The spray tank of our drone lifts out for filling and is put down on concrete, gravel or a truck bed. It needs four feet.

Under each corner the tank has a round plastic stud, 20 mm in diameter and 9 mm long below the tank's floor, with a 2 mm fillet at its root and a 3 mm chamfer at its end. The outlet valve hangs 40 mm below the same floor and must never touch a flat surface.

Full, the tank weighs 21.3 kg, and people tend to land it on one corner first. In flight the feet hang free and must not drop off. They get soaked in spray mixture. Make 80,000 a year, and keep them light.

The outlet sets the height: 47 mm leaves 7 mm under the valve.

I make the foot a moulded EPDM block, 33 x 31 mm at the top and tapering 2° a side. A bore of 18.5 mm, 1.5 mm under the stud, grips by stretch alone, so a worn foot is pulled off and replaced by hand. Its mouth is flared to clear the fillet at the stud's root.

The grip needs that much stretch to be trusted in flight. Between flare and chamfer it has little more than 3 mm of stud to hold, and stud and bore can each stray by 0.3 mm in moulding. With a bore only half a millimetre under the stud, that would use up all the stretch and the foot would drop off. At 18.5 mm at least 0.9 mm of stretch is left, and the foot still comes off by hand.

Solid rubber of that height would be needless weight. A 19 x 17 mm pocket rises 32 mm from below and leaves walls of 5 to 7 mm, with 5 mm of rubber between pocket and stud bore. At the ground some 500 mm² remain. With the whole tank on one foot, 209 N gives 0.4 MPa. Rubber of 60 Shore A bears that, but squashes by some 4 mm, which leaves 3 mm of the 7 under the valve. Standing on all four feet, the full tank sinks about 1 mm. The pocket also evens out the wall thickness for moulding.

CAD program (CadQuery, mm):

```python
"""Tank foot. A rubber block, pushed onto a stud under the tank."""

import cadquery as cq

DRAFT = 1
SQUEEZE = 1.5  # by which the bore is smaller than the stud; moulding may take 0.6 of it
TANK_STUD = 20
TANK_BLEND = 2
TANK_FOOT_H = 47

down = cq.Plane(origin=(0, 0, 0), xDir=(1, 0, 0), normal=(0, 0, -1))

foot = (
    cq.Workplane(down)
    .placeSketch(cq.Sketch().rect(33, 31).vertices().fillet(4))
    .extrude(TANK_FOOT_H, taper=2)
)

# stud bore and its lead-in
bore = cq.Workplane(down).circle((TANK_STUD - SQUEEZE) / 2).extrude(10, taper=DRAFT)
blend = cq.Workplane(down).circle(TANK_STUD / 2 + TANK_BLEND).extrude(TANK_BLEND + 1, taper=45)

# hollow from below
pocket = (
    cq.Workplane("XY", origin=(0, 0, -TANK_FOOT_H))
    .placeSketch(cq.Sketch().rect(19, 17).vertices().fillet(3))
    .extrude(TANK_FOOT_H - 15, taper=DRAFT)
)

result = foot.cut(bore).cut(blend).cut(pocket)
```
